A small servo motor and a planetary reducer share one axis, and this piece joins them and closes the motor. Heights count from the motor housing's end face, whose bore is 34 mm. The rotor's front bearing, 5 x 13 x 4 mm, starts 1.5 mm below that face. The ring gear, 46.97 mm outside and 35 mm inside, stands 4 mm above it. Planets turn from 4.4 mm up and rest on a hardened washer of 15 x 28 x 1 mm; the shaft's 7.3 mm sun passes through. On a 21 mm radius, four M2.5 screws at 45°, 135°, 225° and 315° run from motor to ring gear, a 2.5 mm pin stands at 90°, and M2 screws come from the motor at 0° and 180°. Torque is 0.1 N m at most. There is room to 50 mm diameter, in a dry, closed housing. Quantity: 1,500 a year.

Concentricity is the job here, since the sun on the rotor shaft has to run true in the ring gear. I turn the adapter from 6061 bar; with 0.1 N m to carry, steel would only add mass.

A spigot of 33.97 mm, 1.5 mm long, centres it in the motor. On the other side a lip 1.5 mm high fits round the ring gear's outside, which makes the diameter 49 mm.

The bearing seat is 4 mm deep but uses the spigot's length, so it takes only 2.5 mm of the 4 mm plate. The washer sinks 0.7 mm into the other face. That leaves a web of 0.8 mm between them, and the washer's top 0.1 mm under the planets. An 11 mm hole clears the sun.

The four long screws pass through. The two M2 holes are threaded, so the motor can be closed and handled by itself. The single pin hole lets it go on one way only.

The model, in CadQuery:

```python
"""Motor adapter."""

from math import cos, hypot, radians, sin
import cadquery as cq

LEAD = 0.3  # chamfer on the edges of seat, spigot, plate and lip, and on the pin's hole
FIT = 0.03  # clearance of pilots, taken off the inner piece
SLIP = 0.05
CLEAR = {2: 2.4, 2.5: 2.9, 3: 3.4, 4: 4.5}
PLAY = 0.2
RING_D = 47
BOLT_R = 21
MOTOR_SCREW_ANGLES = (45, 135, 225, 315)
CLOCK_D = 2.5
CLOCK_ANGLE = 90
CLOCK_SLIP = CLOCK_D + SLIP
THRUST_OD = 28
THRUST_SUNK = 0.7
SMALL_OD = 13
SMALL_W = 4
SMALL_SEAT_D = SMALL_OD + 0.02  # the bearing slides in, and is bonded under the preload of a wave washer in the motor
ADAPTER_D, ADAPTER_T, ADAPTER_LIP, SPIGOT, ADAPTER_HOLE = 49, 4, 1.5, 1.5, 11
ADAPTER_SCREW_ANGLES = (0, 180)  # two screws shut the motor, and hold that preload while the bond sets
STATOR_D = 34


def polar(r, angles):
    return [(r * cos(radians(a)), r * sin(radians(a))) for a in angles]


def chamfered(corners):
    """The points (diameter, z) of a turned section with its chamfers."""
    points = []
    for before, (d, z, size), after in zip(corners[-1:] + corners, corners, corners[1:] + corners):
        for other in (before, after) if size else ():
            run = hypot((other[0] - d) / 2, other[1] - z)
            points.append((d + (other[0] - d) * size / run, z + (other[1] - z) * size / run))
        points += [] if size else [(d, z)]
    return points


MOTOR_SCREWS = polar(BOLT_R, MOTOR_SCREW_ANGLES)
ADAPTER_SCREWS, CLOCK_HOLES = polar(BOLT_R, ADAPTER_SCREW_ANGLES), polar(BOLT_R, [CLOCK_ANGLE])
THRUST_SEAT = ADAPTER_T - THRUST_SUNK
ADAPTER_SECTION = [
    (SMALL_SEAT_D, -SPIGOT, LEAD), (STATOR_D - FIT, -SPIGOT, LEAD), (STATOR_D - FIT, 0, 0), (ADAPTER_D, 0, LEAD),
    (ADAPTER_D, ADAPTER_T + ADAPTER_LIP, LEAD), (RING_D, ADAPTER_T + ADAPTER_LIP, LEAD), (RING_D, ADAPTER_T, 0),
    (THRUST_OD + PLAY, ADAPTER_T, 0), (THRUST_OD + PLAY, THRUST_SEAT, 0), (ADAPTER_HOLE, THRUST_SEAT, 0),
    (ADAPTER_HOLE, SMALL_W - SPIGOT, 0), (SMALL_SEAT_D, SMALL_W - SPIGOT, 0)]

UNDERSIDE = cq.Plane(origin=(0, 0, 0), xDir=(-1, 0, 0), normal=(0, 0, -1))

adapter = (
    cq.Workplane("XZ")
    .polyline([(d / 2, z) for d, z in chamfered(ADAPTER_SECTION)])
    .close()
    .revolve(360, (0, 0, 0), (0, 1, 0))
    .copyWorkplane(cq.Workplane("XY", origin=(0, 0, ADAPTER_T)))
    .pushPoints(MOTOR_SCREWS)
    .hole(CLEAR[2.5], ADAPTER_T)
    .copyWorkplane(cq.Workplane(UNDERSIDE))
    .pushPoints(ADAPTER_SCREWS)
    .hole(2 * 1.0, ADAPTER_T)
    .copyWorkplane(cq.Workplane(UNDERSIDE))
    .pushPoints(CLOCK_HOLES)
    .cskHole(CLOCK_SLIP, CLOCK_SLIP + 2 * LEAD, 90, ADAPTER_T)
)

result = adapter
```
